The 36 kg lid of a steriliser swings on one rear pin, held by a pair of identical arms. They also have to stop it when it is open at 80°. 600 arms a year.

From the pin's axis, with the lid shut (y to the rear, z up):
- The pin is 16 mm thick and can rise 0.5 mm in slots in the fixed cheeks. Each arm takes a bush 22 mm outside, its body 13 mm long, with a 3 mm flange on the arm's outer face. The fixed cheeks' inner faces are at x ±40; allow 0.5 mm play a side.
- The arm is joined to the lid for good: on its 316L ring, whose top is at z -13 and whose edge is near y -37, and against an upright rib with its face near y -58, reaching z 32.
- A fixed plate below, its top at z -37, reaches back to y 30 and can serve as the stop.
- The cover's cut-out ends at z 30.
- Open, the struts press the lid on its stop with 19 Nm; a user may add 100 N at 580 mm.
- Steam thrust does not reach the hinge. Daily wiping.

Each arm joins three things in one plane: the lid, the pin and a stop. A flat profile does that, so it is laser cut from 15 mm 316L plate, which welds to the lid and stands wiping. With the bush's flange, that thickness puts the arm between x 21.5 and 36.5.

The front end rests on the ring and meets the rib over 33 mm of height, so the weld holds it in two directions. Round the 22 mm bore at least 9 mm of metal is left. The bores are reamed after welding, both in line, because welding would shift them and bind the pin.

Behind the pin the arm ends in a tail. Its end face is angled to lie flat on the fixed plate at 80°, from 8 to 24 mm behind the axis. The struts and the push of the stop lift the pin 0.5 mm to the top of its slots, so the end face is 37.5 mm from the axis. At 37 mm, the plate's depth below the axis with the pin down, the lid would go on to about 81.2° and rest on the tail's rear edge alone. The struts and a user give 19 + 58 = 77 Nm. With the face flat, at a mean lever of 16 mm, that is 4.8 kN, or 2.4 kN an arm, and 2,400 / (16 x 15) = 10 MPa on the face.

The top at z 20 stays 10 mm below the cover's edge.

CAD program (FreeCAD, mm):

```python
"""Hinge arm, as it lies with the lid shut.

The origin is on the pin's axis, in one face of the plate. x points to the rear
(the brief's y), y points up (the brief's z) and z runs along the pin.
"""

from math import sqrt
import FreeCAD as App
import Part
from FreeCAD import Vector

RIM_Z = 1033
HEAVY_T = 15  # plate of the arms and the cheeks
HINGE_Y = 290
HINGE_Z = 1070
HINGE_W = 110
HINGE_R = 20
LID_OPEN = 80
LID_Z = 1037
RING_T = 20
RING_TOP = LID_Z + RING_T
BUSH_OD = 22
BUSH_FLANGE_T = 3
HINGE_PLAY = 0.5  # side play between each bush's flange and its cheek; the pin can rise as much in its slots
ARM_X = HINGE_W / 2 - HEAVY_T - BUSH_FLANGE_T - HINGE_PLAY  # outer face of a hinge arm
RIB_IN, RIB_T = 221, 12  # inner radius and thickness of the lid's upright rib
RIB_OUT = RIB_IN + RIB_T

foot, nose = RING_TOP - HINGE_Z, sqrt(RIB_OUT**2 - (ARM_X - HEAVY_T) ** 2) - HINGE_Y
lid_turn = App.Rotation(Vector(0, 0, 1), LID_OPEN)
# the tail lands with the pin at the top of its slots
tail = [lid_turn.multVec(Vector(reach, RIM_Z - HINGE_Z - HINGE_PLAY, 0)) for reach in (8, 24)]
points = [
    Vector(nose, foot, 0),
    Vector(-30, foot, 0),
    Vector(-12, -HINGE_R, 0),
    Vector(10, -HINGE_R, 0),
    *tail,
    Vector(10, HINGE_R, 0),
    Vector(nose, HINGE_R, 0),
]
side = Part.Face(Part.makePolygon(points + points[:1]))
arm = side.extrude(Vector(0, 0, HEAVY_T))

# edges through the plate's thickness, at the top and bottom of the hinge end
corners = [
    e
    for e in arm.Edges
    if abs(e.CenterOfMass.z - HEAVY_T / 2) < 1e-6
    and abs(abs(e.CenterOfMass.y) - HINGE_R) < 1e-6
    and e.CenterOfMass.x > -HINGE_R
]
arm = arm.makeFillet(10, corners)
arm = arm.cut(Part.makeCylinder(BUSH_OD / 2, HEAVY_T))

result = arm
Part.show(result)
```
